- Hand knob that raises and lowers the torch carriage on a welding positioner's column.
- It sits on a 10 mm steel shaft, which stands 17.8 mm out of a 16 mm shim washer. The shaft has a 3 mm cross hole 9 mm from that washer, for a spring pin 3 × 18 mm.
- The knob's end face presses on the washer and keeps a disc spring under it compressed.
- Torque to raise the carriage: about 0.6 N m, friction included.
- The carriage's body ends 8 mm behind the washer. Fingers in welding gloves must reach round the grip without touching it.
- Spatter, dust and warm surroundings.
- 600 a year.

Gloves decide the shape. The grip is 60 mm across, so 0.6 N m takes 0.6 / 0.03 = 20 N at the rim. A slim hub, 19 mm in diameter, carries it 31 mm out from the washer, which leaves 39 mm behind the rim for the fingers.

The grip is a cup, 15 mm long with walls of 3 to 4 mm, open toward the hub. That keeps the wall even for casting and saves weight at the end of a thin shaft. Eight shallow grooves round the rim stop a glove from slipping.

I cast it in A356 by the lost-wax process, which forms cup, hub and grooves together and needs no hard die at 600 a year. Aluminium also stands spatter that would melt a plastic knob.

Only the holes are drilled: a blind 10 mm bore, 18.8 mm deep, so the shaft doesn't touch bottom before the washer is pressed, and the 3 mm pin hole. The 18 mm pin ends inside the hub.

CAD program (FreeCAD, mm):

```python
"""Lift knob."""

import math
import FreeCAD as App
import Part
from FreeCAD import Vector

EDGE = 0.5  # radius in the bottom corners of the grip's grooves
BLEND = 1.5  # in the corners of castings
FEED_SHAFT = 10
FEED_END = 50
BOSS_FRONT = 24
COLLAR_T = 7
DISC_FITTED = 0.7
SHIM_T = 0.5
KNOB_Z, KNOB_HUB, KNOB_PIN, KNOB_WALL, KNOB_LOBES, KNOB_GROOVE = BOSS_FRONT + COLLAR_T + DISC_FITTED + SHIM_T, 19, 9, 3, 8, 1.2
LIFT_KNOB = (60, 46, 15)


def rod(diameter, z0, z1):
    return Part.makeCylinder(diameter / 2, abs(z1 - z0), Vector(0, 0, min(z0, z1)))


def drill_point(diameter, z):
    return Part.makeCone(diameter / 2, 0, 0.3 * diameter, Vector(0, 0, z))


def lobes(across):
    """The grip's outline, with a groove on +x."""
    outer = across / 2
    root = outer - KNOB_GROOVE
    half = across / 10  # half the width of a groove
    corner_y = half - EDGE
    corner_x = math.sqrt((root + EDGE) ** 2 - corner_y ** 2)
    corner = Vector(corner_x, corner_y, 0)
    inward = corner * (-1 / (root + EDGE))
    middle = corner + (inward + Vector(0, 1, 0)).normalize() * EDGE
    foot = corner + inward * EDGE
    side = Vector(corner_x, half, 0)
    tip = Vector(math.sqrt(outer ** 2 - half ** 2), half, 0)

    edges = []
    step = 360 / KNOB_LOBES
    for i in range(KNOB_LOBES):
        turn = App.Rotation(Vector(0, 0, 1), i * step)
        following = App.Rotation(Vector(0, 0, 1), (i + 1) * step)
        halfway = App.Rotation(Vector(0, 0, 1), (i + 0.5) * step)
        tip_0, side_0, middle_0, foot_0 = [turn.multVec(Vector(p.x, -p.y, 0)) for p in (tip, side, middle, foot)]
        tip_1, side_1, middle_1, foot_1 = [turn.multVec(p) for p in (tip, side, middle, foot)]
        edges += [
            Part.LineSegment(tip_0, side_0).toShape(),
            Part.Arc(side_0, middle_0, foot_0).toShape(),
            Part.Arc(foot_0, turn.multVec(Vector(root, 0, 0)), foot_1).toShape(),
            Part.Arc(foot_1, middle_1, side_1).toShape(),
            Part.LineSegment(side_1, tip_1).toShape(),
            Part.Arc(tip_1, halfway.multVec(Vector(outer, 0, 0)), following.multVec(Vector(tip.x, -tip.y, 0))).toShape(),
        ]
    return Part.Face(Part.Wire(edges))


def knob_casting(across, length, rim):
    """A cup that opens toward its hub; z = 0 is the rim's edge."""
    casting = lobes(across).extrude(Vector(0, 0, rim))
    casting = casting.cut(rod(across - 2 * KNOB_GROOVE - 2 * KNOB_WALL, 0, rim - KNOB_WALL))
    casting = casting.fuse(rod(KNOB_HUB, rim - length, rim)).removeSplitter()
    corners = [e for e in casting.Edges if isinstance(e.Curve, Part.Circle) and abs(e.CenterOfMass.z - rim + KNOB_WALL) < 1e-3]
    return casting.makeFillet(BLEND, corners)


KNOB_DEPTH = FEED_END - KNOB_Z + 1


def knob(across, length, rim):
    part = knob_casting(across, length, rim)
    part = part.cut(rod(FEED_SHAFT, rim - length, rim - length + KNOB_DEPTH))
    part = part.cut(drill_point(FEED_SHAFT, rim - length + KNOB_DEPTH))
    pin = Part.makeCylinder(3 / 2, 2 * KNOB_HUB, Vector(-KNOB_HUB, 0, rim - length + KNOB_PIN), Vector(1, 0, 0))
    return part.cut(pin)


result = knob(*LIFT_KNOB)
Part.show(result)
```
